- Job: the body of a wafer lift pin. It joins the pin above to an insulating sleeve below, carries a rubber seal and adds weight for the return.
- Datum: centre of the lower face, heights upward.
- Sleeve: 5.03 mm diameter, enters from below; its flat end bears at 5.5 mm. A groove in it, over that end and down the fit, vents the room behind the pin.
- Pin: 2.015 mm diameter, enters from above; its end stops at 7 mm. The joint must hold helium.
- Seal: a rubber ring on the same axis, 11.7 mm bore, 16.9 mm outside, with a foot 2.2 mm high and a lip that stands 1.3 mm out of the lower face. It is held by 0.3 mm of radial squeeze, its back at 2.5 mm, and seals on its bore. Vents in its back and outside let the air out of the groove.
- Room: a pocket 24 mm wide; 14 mm of height.
- Load: 5 N along the axis.
- Mass: 7 to 10 g.
- Surroundings: vacuum, helium, traces of etch gas; bake at 120 °C.
- The lathe has no face-grooving tool.
- 2,000 a year.

The mass decides the material. At 20 mm diameter and 11 mm length, aluminium 6061-T6 gives about 8 g; steel would give 24 g. Etch gas attacks bare aluminium, so the cap is clear anodised, with both bores plugged to keep their fits.

It is turned from bar, with both bores cut in one holding so that pin and sleeve line up. The sleeve's seat is 5 mm in diameter and 5.5 mm deep, with a flat floor that takes the thrust. A 2 mm reamed hole runs on through the top and takes 4 mm of pin with 0.015 mm of interference. Both mouths are chamfered 0.15 mm to start the press fits.

The seal's groove has a 12 mm inner wall and is 2.3 mm wide and 2.5 mm deep, which squeezes the 2.6 mm wide ring by 0.3 mm. It is milled, and its inner wall is finished in one circle because the ring seals there. Outside the groove 1.7 mm of wall remains. The rims are rounded 0.5 mm.

CAD program (OpenSCAD, mm):

```openscad
// Cap. Origin on the face that carries the seal, the lower one in use.
// Drawn upside down: a height in the brief is -z here.

$fn = 96;

PIN_D = 2;
CAP_D = 20;
CAP_L = 11;
CAP_EDGE_R = 0.5;
SEAT_DEPTH = 5.5;  // the sleeve bottoms on its flat floor
GROOVE_ID = 12;
GROOVE_W = 2.3;
GROOVE_DEPTH = 2.5;
ROD_D = 5;  // sleeve, nominal
EDGE = 0.15;  // broken edges
eps = 0.01;

// Cylinder from z = 0 down, with rounded rims
module body() {
    rotate_extrude()
        intersection() {
            offset(r = CAP_EDGE_R) offset(delta = -CAP_EDGE_R)
                translate([-CAP_D / 2, -CAP_L]) square([CAP_D, CAP_L]);
            translate([0, -CAP_L - 1]) square([CAP_D, CAP_L + 2]);
        }
}

// Hole from z = 0 down, chamfered at its mouth
module chamfered_hole(d, depth) {
    translate([0, 0, -depth]) cylinder(h = depth + eps, d = d);
    translate([0, 0, -EDGE])
        cylinder(h = EDGE + eps, r1 = d / 2, r2 = d / 2 + EDGE + eps);
}

// Ring-shaped groove, chamfered at both rims
module groove() {
    r1 = GROOVE_ID / 2;
    r2 = r1 + GROOVE_W;
    rotate_extrude()
        polygon([
            [r1, -GROOVE_DEPTH],
            [r2, -GROOVE_DEPTH],
            [r2, -EDGE],
            [r2 + EDGE + eps, eps],
            [r1 - EDGE - eps, eps],
            [r1, -EDGE]
        ]);
}

difference() {
    body();
    // Seat of the sleeve
    chamfered_hole(ROD_D, SEAT_DEPTH);
    // Hole for the pin, chamfered at both ends
    translate([0, 0, -SEAT_DEPTH]) chamfered_hole(PIN_D, CAP_L);
    translate([0, 0, -CAP_L - eps])
        cylinder(h = EDGE + eps, r1 = PIN_D / 2 + EDGE + eps, r2 = PIN_D / 2);
    // Groove of the seal
    groove();
}
```
